A terminal bar that joins the wires of one pole in a solar combiner box.

- Wires: six of 4 mm² with ferrules 3.2 mm across and collars of 7 mm; two of 16 mm² with ferrules of 6.2 mm and collars of 9.6 mm. One spare place. One wire to a terminal.
- They come from either long side.
- Clamp screws: M5 × 12 from above, heads 8.5 mm wide. Every wire must be tight before the head seats.
- Current: 60 A in all, at no more than 2 A/mm² anywhere.
- Length: at most 95 mm, since two bars stand end to end.
- It is fully enclosed by an insulating housing and rests on a block.
- Damp air at times; copper wires, tinned ferrules.
- Two in each box, 6,000 a year.

Nine cross holes and nine threads make this mostly a drilling job, so it is free-cutting brass, sawn from 10 × 18 mm flat stock and left bare.

The pitch is 9 mm. The 8.5 mm screw heads fit side by side, and so does a 9.6 mm collar next to a 7 mm one: (9.6 + 7) / 2 = 8.3 mm. Two thick wires must not be neighbours. Nine ways and the ends make 84 mm.

The wire holes are 7 mm, an easy fit for the 6.2 mm ferrule, and leave 2 mm between neighbours. Their mouths have a 0.4 mm chamfer to lead the ferrules in.

Each hole's floor lies 5 mm above the underside. With the head seated, the screw's tip is 6 mm up, 1 mm off the floor, so it squeezes even the 3.2 mm ferrule first.

At a wire hole 180 − 70 − 30 = 80 mm² of brass remains. If all 60 A passed there, it would carry 0.75 A/mm².

The part in FreeCAD (millimetres):

```python
"""Collecting bar."""

import FreeCAD as App
import Part
from FreeCAD import Vector

STRINGS = 6
BAR_L = 84
BAR_W = 10
BAR_H = 18
WAY_X = [9 * (i - (STRINGS + 2) / 2) for i in range(STRINGS + 3)]
WAY_D, WAY_Z, WAY_CHAMFER = 7, 8.5, 0.4  # gauge B7 of IEC 60947-1, for flexible 16 mm2
TERMINAL_SCREW_D = 5

bar = Part.makeBox(BAR_L, BAR_W, BAR_H, Vector(-BAR_L / 2, -BAR_W / 2, 0))
for x in WAY_X:
    bar = bar.cut(Part.makeCylinder(WAY_D / 2, BAR_W, Vector(x, -BAR_W / 2, WAY_Z), Vector(0, 1, 0)))
    bar = bar.cut(Part.makeCylinder(TERMINAL_SCREW_D / 2, BAR_H, Vector(x, 0, WAY_Z)))
bar = bar.makeChamfer(WAY_CHAMFER, [e for e in bar.Edges if isinstance(e.Curve, Part.Circle)])

result = bar
Part.show(result)
```
